Upper housing of a mobile fogger, holding 16 L of disinfectant. 1,000 a year. Datum: centre of the seam with the housing below.

- Continues that housing's outline: 341 mm square at the seam, corners cut by 12, leaning in 0.55 degrees. Top at 212 mm.
- A separate floor closes it from below: a 336.6 mm square plate, corners cut by 10.7, top face 11.5 mm up, with a rim reaching down to the seam. The joint must be watertight and carry the liquid, 160 N, when the unit is lifted.
- A 75 mm pipe rises through the middle.
- A lid, 276 × 264 × 3 mm, lies flush on top on a 3 mm gasket squeezed to 2. Its eight M3 screws are at (±130, ±124), (±131, 0) and (0, ±125).
- A level window, 18 × 121 mm with round ends, stands upright in the front, centred 108 mm up.
- The liquid is oxidising.

Sixteen litres inside this outline, less the pipe, stand about 150 mm deep, well below the lid. So the outline given is large enough, and the work lies in the joints.

ABS resists the liquid and bonds well. The tank is moulded top up with a 3 mm wall, open at the bottom for the core; only the window needs a slide.

At the foot a rebate 11.5 mm high leaves 1.8 mm of wall and a shoulder. The floor goes in up to that shoulder, and adhesive fills the gap round its rim. Over an 8 mm lap, 160 N gives 160 / (4 × 337 × 8) = 0.015 N/mm².

At the top, a pocket takes the lid flush. Its ledge lies 5 mm down, the lid's 3 plus the gasket's 2. Eight 7 mm bosses rise 2 mm from the ledge, so the lid stops on them and can't crush the gasket. They hold heat-set inserts. The mouth inside the ledge is 248 × 236 mm. Front and rear top edges are rounded by 30 mm.

The part in CadQuery (millimetres):

```python
"""Tank. Open below, where its floor goes in up to a shoulder; the lid lies flush, on a gasket."""

import math
import cadquery as cq

SIDES = (1, -1)
WALL = 3  # of the large mouldings
INSIDE_R = WALL / 2  # of the inside corners where their walls meet
DRAFT = 0.55  # of walls that look upright or level
LEAN = math.tan(math.radians(DRAFT))
PLATE_T = 5
SHEET_T = 2
PLATE_Z = 31
FLOOR = PLATE_Z + PLATE_T  # names in _Z are heights above the ground
PILLAR_H = 180
TOP_Z = FLOOR + PILLAR_H
TOP = TOP_Z + PLATE_T
POST_H = 50
DECK_Z = TOP + POST_H
DECK = DECK_Z + PLATE_T
BOX_Z, SEAM_Z, LID_Z = DECK + SHEET_T, 525, 737
BOX_HALF, BOX_CHAMFER, TOP_ROUND = 173, 12, 30
BOX_H, TANK_H = SEAM_Z - BOX_Z, LID_Z - SEAM_Z
SEAM_HALF = BOX_HALF - BOX_H * LEAN
REBATE_WALL = 1.8  # what the rebate for its floor leaves of the tank's wall
WINDOW, WINDOW_Z = (18, 121), 633
LID, LID_R = (276, 264), 10
LID_SCREWS = [(sx * 130, sy * 124) for sx in SIDES for sy in SIDES] + [(s * 131, 0) for s in SIDES] + [(0, s * 125) for s in SIDES]
LEDGE_W, LID_GAP, LID_STOP_D, MOUTH_R = 14, 2, 7, 25  # the lid squeezes its gasket to LID_GAP, and seats on the screws' bosses
TANK_FLOOR = 8.5  # underside of the tank's floor above the seam


def drafted(size, radius, z0, z1, angle=1.0):
    """A block with round corners that has the given size at z0 and narrows toward z1."""
    outline = cq.Sketch().rect(*size).vertices().fillet(radius)
    return cq.Workplane("XY", origin=(0, 0, z0)).placeSketch(outline).extrude(z1 - z0, taper=angle)


def pegs(d, z0, z1, angle=1.0):
    """Round bosses at the lid's screws, of diameter d at z0, that narrow toward z1."""
    height = abs(z1 - z0)
    peg = cq.Solid.makeCone(
        d / 2,
        d / 2 - height * math.tan(math.radians(angle)),
        height,
        cq.Vector(0, 0, z0),
        cq.Vector(0, 0, 1 if z1 > z0 else -1),
    )
    return cq.Workplane("XY").pushPoints(LID_SCREWS).eachpoint(lambda loc: peg.moved(loc))


def grown(size, by):
    return (size[0] + 2 * by, size[1] + 2 * by)


def on_wall(z, base=0):
    """A plane on the leaning front wall that both housings share, z above the ground, in a piece whose origin lies at the height base."""
    return cq.Plane(cq.Location((0, -BOX_HALF + (z - BOX_Z) * LEAN, z - base), (90 - DRAFT, 0, 0)))


def chamfer_at(inset):
    """The chamfer of a box outline that lies inset inside the skin."""
    return BOX_CHAMFER - inset * (2 - math.sqrt(2))


def box_body(half, inset, z0, z1):
    """The fogger's leaning eight-sided body; half is the skin's half width at z = 0."""
    side = 2 * (half - inset - z0 * LEAN)
    return (
        cq.Workplane("XY", origin=(0, 0, z0))
        .rect(side, side)
        .extrude(z1 - z0, taper=DRAFT)
        .edges("not #Z")
        .chamfer(chamfer_at(inset))
    )


def tank_body(inset):
    """The tank within a surface of its wall: rounded over front and rear, chamfered round both sides."""
    below = 1 if inset else 0
    side = 2 * (SEAM_HALF - inset)
    body = (
        cq.Workplane("XY", origin=(0, 0, -below))
        .rect(side, side)
        .extrude(TANK_H - inset + below, taper=DRAFT)
        .faces(">Z")
        .edges("|X")
        .fillet(TOP_ROUND - inset)
    )
    body = (
        body.faces("<X or >X")
        .edges()
        .filter(lambda e: e.Center().z > 1)
        .chamfer(chamfer_at(inset))
    )
    if inset == WALL:  # inside, along both edges of each chamfer
        body = (
            body.edges()
            .filter(
                lambda e: e.Center().z > 1
                and abs(e.Center().x) > SEAM_HALF / 2
                and abs(e.tangentAt(0.5).x) < 0.1
            )
            .fillet(INSIDE_R)
        )
    return body


seat, ledge = TANK_H - WALL, TANK_H - WALL - LID_GAP
tank = (
    tank_body(0)
    .cut(tank_body(WALL))
    .cut(box_body(SEAM_HALF, REBATE_WALL, -1, TANK_FLOOR + WALL))  # rebate
    .union(drafted(grown(LID, 3), LID_R + 3, seat + 1, ledge - WALL))  # ledge
    .cut(drafted(grown(LID, 0.3), LID_R, ledge, TANK_H + 1, -1))
    .cut(drafted(grown(LID, -LEDGE_W), MOUTH_R, TANK_H, ledge - 5, 0))
)

# bosses for heat-set inserts
tank = (
    tank.union(pegs(LID_STOP_D, ledge, seat))
    .union(pegs(8.5, ledge - 1, ledge - 7))
    .cut(cq.Workplane("XY", origin=(0, 0, seat - 7)).pushPoints(LID_SCREWS).circle(4 / 2).extrude(7))
)

window = (
    cq.Workplane(on_wall(WINDOW_Z, SEAM_Z))
    .slot2D(WINDOW[1] + 2 * 0.25, WINDOW[0] + 2 * 0.25, 90)
    .extrude(5, both=True)
)
result = tank.cut(window)
```
